Grip decides how far a pipe crawler can pull its tether, and this tyre has to provide it on wet concrete and slimy clay.

- Rim: seat 56 in diameter and 30 wide, between flanges of 60.
- The axle stands 45 mm above a flat floor.
- Up to 40 mm of width, centred on the rim.
- In the smallest pipe, 300 mm, the tyre stands on its outer edge, with the wall at about 45°.
- Carries 20 N in normal running, 400 N when the crawler is set down hard; up to 4 N m of torque.
- Turns against the ground sideways whenever the crawler steers.
- Sharp joints and grit, so it must not go flat.
- 800 a year.

A tyre that can't go flat is a solid one. I mould it in natural rubber, which grips wet surfaces and resists tearing, and bond it to the rim. At 4 N m the bond sees 143 N over 5,300 mm², about 0.03 MPa.

The outside is 90 mm, from the axle's height, and 36 wide. Beyond the seat the rubber widens over the flanges, so that they don't meet the pipe first. Shoulders of 6 mm radius give the edge something round to stand on in a small pipe.

Two rows of 20 slanted grooves, staggered by half a pitch, make a chevron tread that bites lengthwise and sideways and lets slime out at the edges. They are about 3 deep and 4 along the tread at the floor. Their walls lean by 28°, so four mould segments can draw out radially; the rubber yields at the outermost grooves of each segment.

The grooves run out on the shoulders, and that is where the tyre stands in the smallest pipe: with level floors they would be only about 1 deep there, against 3 in the middle, which is too little for slimy clay. So their floors fall at 45° toward the sides, starting 13 mm from the tyre's middle; that makes them about 3 deep there too, measured square to the wall. Along the tread the walls lean as much there as in the middle, so the segments still draw. It leaves the lugs on the shoulders about 4 wide at the top and 8 at the foot, against 6 at the top in the middle.

The part in CadQuery (millimetres):

```python
"""Tyre. Solid rubber with two staggered rows of chevron grooves."""

import math
import cadquery as cq

WHEEL_D = 90
TYRE_W = 36
LUGS, GROOVE_W, GROOVE_SLANT, TYRE_SHOULDER = 20, 4, 36, 6
TREAD_DEPTH, GROOVE_DRAFT = 3, 28  # the grooves draw from four mould segments
GROOVE_FALL = 13  # this far from the middle the grooves' floors begin to fall at 45 degrees, for small pipes
RIM_D = 56
RIM_SEAT_W = 30
RIM_FLANGE_D = 60
SIDES = (-1, 1)

r, half, slant = WHEEL_D / 2, TYRE_W / 2, math.tan(math.radians(GROOVE_SLANT))
lean = math.tan(math.radians(GROOVE_DRAFT)) / math.cos(math.radians(GROOVE_SLANT))  # of the grooves' walls, along the tread


def groove_outline(s, rise):
    """The groove's outline at a height above its floor, on the side s."""
    grow, w = rise * math.tan(math.radians(GROOVE_DRAFT)), GROOVE_W / 2 + lean * rise
    (y0, z0), (y1, z1) = [(slant * (z - half / 2), s * z) for z in (1 - grow, half + 1 + grow)]
    return [(y0 - w, z0), (y1 - w, z1), (y1 + w, z1), (y0 + w, z0)]


side = [(RIM_D / 2, RIM_SEAT_W / 2), (RIM_FLANGE_D / 2 + 0.5, RIM_SEAT_W / 2), (RIM_FLANGE_D / 2 + 4, half), (r, half)]
tyre = (
    cq.Workplane("XZ")
    .polyline([(x, -z) for x, z in side] + side[::-1])
    .close()
    .revolve(360, (0, 0, 0), (0, 1, 0))
    .edges(cq.selectors.RadiusNthSelector(-1))
    .fillet(TYRE_SHOULDER)
)
for s in SIDES:
    groove = (
        cq.Workplane("YZ", origin=(r - TREAD_DEPTH, 0, 0))
        .polyline(groove_outline(s, 0))
        .close()
        .workplane(offset=TREAD_DEPTH + 1)
        .polyline(groove_outline(s, TREAD_DEPTH + 1))
        .close()
        .loft(ruled=True)
        .val()
    )
    # the falling part starts 1 early, inside the groove, and ends 1 outside the tyre
    start, low, height = GROOVE_FALL - 1, r - TREAD_DEPTH + 1, 2 * TREAD_DEPTH
    middle, foot, top = slant * (start - half / 2), GROOVE_W / 2, GROOVE_W / 2 + lean * height
    profile = (
        cq.Workplane("XY", origin=(0, 0, s * start))
        .polyline([(low, middle - foot), (low + height, middle - top), (low + height, middle + top), (low, middle + foot)])
        .close()
        .val()
    )
    way = cq.Vector(-1, slant, s)
    fall = cq.Solid.extrudeLinear(cq.Face.makeFromWires(profile), way * (half + 1 - start))
    places = cq.Workplane("XY").polarArray(0, s * 90 / LUGS, 360, LUGS)
    tyre = tyre.cut(places.eachpoint(lambda loc: groove.moved(loc)))
    tyre = tyre.cut(places.eachpoint(lambda loc: fall.moved(loc)))

result = tyre
```
